Halfway along a bench, a short upright takes the load of the case's middle to the floor. It stands between a steel plate, 64 mm square, whose underside is 122 mm above the floor, and a plastic cap 3 mm thick that follows the upright's outline, with a 1 mm chamfer round its sole. It carries 1,500 N from two sitters and about 40 N sideways when the empty bench is dragged; the floor may be softwood boards, which dents would spoil, and 10,000 are made a year.

The floor decides the width more than the steel does. A 30 mm square post gives the cap a sole of 28 × 28 mm, and 1,500 N presses on it with 1.9 MPa. A 20 mm post would give 4.6 MPa, enough to mark softwood.

Tube with a 1.2 mm wall in S235 is ample. A fine line 0.3 mm deep runs round the foot, and even there about 102 mm² remains: 1,500 / 102 = 15 MPa. The sideways push adds 40 × 122 = 4,900 N·mm at the top, about 4 MPa.

The length is 122 − 3 = 119 mm. Both ends are sawn square, so the post stands upright on its plate for welding and the cap seats evenly. The open lower end takes the cap's plug. Post and plate are powder coated together after welding.

The part in CadQuery (millimetres):

```python
"""Foot post, upright as in the bench; z = 0 is its lower end, which stands on the cap 3 mm above the floor."""

import cadquery as cq

BASE_H = 125
TUBE_R = 2
FOOT_TUBE = 30
POST_RINGS = (3,)
RING_W, RING_DEPTH = 0.6, 0.3  # their section
TUBE_WALL = 1.2
PLATE = 3
CAP_H = 3
LEG_L = BASE_H - CAP_H
FOOT_L = LEG_L - PLATE


def rounded_bar(size, radius, length):
    return cq.Workplane("XY").rect(size, size).extrude(length).edges("|Z").fillet(radius)


def tube(size, length, wall=TUBE_WALL):
    bore = rounded_bar(size - 2 * wall, TUBE_R - wall, length)
    return rounded_bar(size, TUBE_R, length).cut(bore)


def ring(size, up):
    """A line across the tube's four flats, which runs out in its corners."""
    return (
        cq.Workplane("XY", origin=(0, 0, up))
        .rect(size + 1, size + 1)
        .rect(size - 2 * RING_DEPTH, size - 2 * RING_DEPTH)
        .extrude(-RING_W)
    )


post = tube(FOOT_TUBE, FOOT_L)
for up in POST_RINGS:
    post = post.cut(ring(FOOT_TUBE, up))

result = post
```
